- The inner, main leg of a steered wheel's fork. It also has to shelter the wheel motor's cable.
- Datum: the wheel's centre; y runs along the axle toward this leg.
- The tyre reaches y = 67 and the hub's cover y = 86. A spacer on the axle bears on the leg at y = 88.
- The axle here is 20 mm across with two 17 mm flats. The wheel must drop out downward.
- An angled plug on the axle's end reaches y = 137; its 8.5 mm cable goes straight up.
- The leg joins a steel crown 204 mm above the axle, between flanges 72 mm apart inside that hang 26 mm down.
- A torque arm is screwed on with M6, 45 mm above the axle, and pulls with 1.3 kN.
- Side force at the ground, 165 mm below the axle: 480 N, three times that in blows.
- 120 a year, for muddy ground.

A channel, open away from the wheel, is both a stiff leg and a cable duct. It is laser cut from 4 mm S235 and folded twice, then welded to the crown.

The outside width is 72 mm, to fit between the flanges. The depth is 50 mm, from y = 88 to 138, which just covers the plug at 137 mm. I count on this leg alone for the side force: 480 N x 343 mm up to the crown's flanges is 165 N m. With a section modulus of about 4,900 mm³ that is 34 MPa, or about 100 MPa in a blow.

The web has a slot 17.2 mm wide, open below and flared at its mouth. It guides the flats in and bears on the top of the axle. The leg ends 22 mm under the axle, which leaves the slot its sides.

At 45 mm above the axle an 8.75 mm hole takes a clinched M6 nut, as 4 mm of sheet is thin for a thread under 1.3 kN.

The model, in FreeCAD:

```python
"""Fork leg. A folded channel that shelters the wheel's lead."""

import math

import FreeCAD as App
import Part
from FreeCAD import Vector

PLATE = 4
CROWN_Z = 208
CROWN_W = 80
INNER_Y = 88
LEG_DEPTH = 50
FORK_END = -22
FORK_W, FORK_TOP = CROWN_W - 2 * PLATE, CROWN_Z - PLATE
TORQUE_ARM_L = 45
AXLE_PLAY = 0.2
LEG_THREAD = 20
LEG_FLATS = 17
CLINCH_HOLE = {4: 5.4, 5: 6.4, 6: 8.75}


def rounded_block(width, front, back, radius):
    """A block as tall as the leg, with its two upright front edges rounded."""
    block = Part.makeBox(width, back - front, FORK_TOP - FORK_END, Vector(-width / 2, front, FORK_END))
    edges = [e for e in block.Edges
             if abs(e.CenterOfMass.y - front) < 0.01 and abs(e.CenterOfMass.x) > 1]
    return block.makeFillet(radius, edges)


def axle_slot(thread, flats, y):
    """Takes the axle's flats, and is open below."""
    side = (flats + AXLE_PLAY) / 2
    shoulder = math.sqrt((thread / 2) ** 2 - side ** 2)
    mouth = flats / 2 + 2.1
    low = FORK_END - 1
    start, end = Vector(-side, y, shoulder), Vector(side, y, shoulder)
    arc = Part.Arc(start, Vector(0, y, thread / 2), end).toShape()
    sides = Part.makePolygon([
        end,
        Vector(side, y, low + mouth - side),
        Vector(mouth, y, low),
        Vector(-mouth, y, low),
        Vector(-side, y, low + mouth - side),
        start,
    ])
    return Part.Face(Part.Wire([arc] + sides.Edges))


back = INNER_Y + LEG_DEPTH
leg = rounded_block(FORK_W, INNER_Y, back, 2 * PLATE)
leg = leg.cut(rounded_block(FORK_W - 2 * PLATE, INNER_Y + PLATE, back, PLATE))
leg = leg.cut(axle_slot(LEG_THREAD, LEG_FLATS, INNER_Y).extrude(Vector(0, PLATE, 0)))
leg = leg.cut(Part.makeCylinder(CLINCH_HOLE[6] / 2, PLATE + 2, Vector(0, INNER_Y - 1, TORQUE_ARM_L), Vector(0, 1, 0)))

result = leg.removeSplitter()
Part.show(result)
```
